- The piece carries a small AC relay's flux from the yoke through the coil to the armature. 500,000 are needed a year.
- Datum: the inner face of the yoke's back, on the core's axis.
- Yoke: 1.5 mm thick behind the datum, with a 3.5 mm hole countersunk at 90° to 4.8 at the rear. Nothing may stand out there.
- Bobbin: 12.1 long from the datum; its ribs leave 4.9 mm across a 5.15 mm bore. The core must trap it.
- Hinge edge of the yoke: 14.6 forward, 10.6 above the axis. The pole face must finish 0.01 to 0.03 mm behind it, or the armature closes badly and hums.
- Shading ring: a closed copper loop 1.5 mm thick, with a 6.6 mm round opening below a straight bar. The bar lies from 0 to 1.45 mm above the axis. The ring must be held for life and stay below the pole face.

A headed pin suits this job: shank, shoulder and pole come from one piece of cold-heading steel C10C without turning. The second blow also strikes the slot for the ring.

The 5.0 mm shank is 0.1 mm tight in the bobbin's ribs. It is 12.2 long, which leaves the bobbin 0.1 mm. The 3.5 mm tail is riveted into the countersink, and the shoulder seats on the yoke.

The pole is 6.5 mm across. Its slot is 1.5 mm wide, centred 0.7 mm toward the hinge, and splits it into about 16 and 7 mm². The larger part takes the ring, whose current weakens the flux there. The ring lies 0.38 mm under the finished face, held by two staked lips, each 2 mm long.

Heading and riveting can't place the face within 0.01 mm, so it is ground with the yoke's hinge edge after assembly, to 0.02 behind it. Headed to its finished height, a pin only 0.02 mm short would lie 0.04 mm behind the edge and leave nothing to grind. So it is headed with 0.3 mm more on the pole face. The model shows the core riveted and staked but not yet ground: its face stands 14.88 mm from the datum, and grinding takes it to 14.58. The slot's floor stays where the ring needs it, and the lips end 0.18 mm under the finished face, so that grinding spares them. Grinding removes the nickel, so the ground face then gets a dry film against rust.

The model, in CadQuery:

```python
"""Core. Its shoulder seats on the yoke's back. The slot splits the pole for the shading ring, and its lips are staked over it; then the face is ground with the hinge edge and given a dry film against rust. Drawn before grinding."""

import cadquery as cq

YOKE_X = -12
YOKE_T = 1.5
HINGE_X = 4.1
CORE_D, CORE_TAIL_D, RIVET_D = 5, 3.5, 4.8  # riveted flush in a countersink
RIVET_H = (RIVET_D - CORE_TAIL_D) / 2
POLE_D, POLE_H = 6.5, 2.4
POLE_LOW = 0.02  # the ground pole face lies so far behind the ground hinge edge, within 0.01, so that the armature seats on its shaded part
GRIND_STOCK = 0.3  # on the pole face, until the core is riveted and the ring staked
RING_T, RING_WEB, RING_SUNK = 1.5, 1.5, 0.4
RING_OFFSET = 0.7  # the ring's slot lies off the core's axis toward the hinge, so that the ring shades the larger part of the pole
RING_STAKE = (2, 0.25)  # length and reach of the two lips over the ring
BOBBIN_X = YOKE_X + YOKE_T
CORE_L = HINGE_X - POLE_H - BOBBIN_X

face = CORE_L + POLE_H
core = (
    cq.Workplane("XZ")
    .polyline([
        (0, -YOKE_T),
        (RIVET_D / 2, -YOKE_T),
        (CORE_TAIL_D / 2, RIVET_H - YOKE_T),
        (CORE_TAIL_D / 2, 0),
        (CORE_D / 2, 0),
        (CORE_D / 2, CORE_L),
        (POLE_D / 2, CORE_L),
        (POLE_D / 2, face - POLE_LOW + GRIND_STOCK),
        (0, face - POLE_LOW + GRIND_STOCK),
    ])
    .close()
    .revolve(360, (0, 0), (0, 1))
    .faces(">Z")
    .edges()
    .fillet(0.2)
)

slot = (
    cq.Workplane(origin=(0, RING_OFFSET, face + GRIND_STOCK))
    .rect(2 * POLE_D, RING_WEB)
    .extrude(-(RING_T + RING_SUNK + GRIND_STOCK))
)
recess = (
    cq.Workplane(origin=(0, RING_OFFSET, face + GRIND_STOCK))
    .rect(RING_STAKE[0], RING_WEB + 2 * RING_STAKE[1])
    .extrude(-(RING_SUNK / 2 + GRIND_STOCK))
)
lips = (
    cq.Workplane(origin=(0, RING_OFFSET, face - RING_SUNK))
    .rarray(1, RING_WEB - RING_STAKE[1], 1, 2)
    .rect(*RING_STAKE)
    .extrude(RING_SUNK / 2)
)

result = core.cut(slot).cut(recess).union(lips)
```
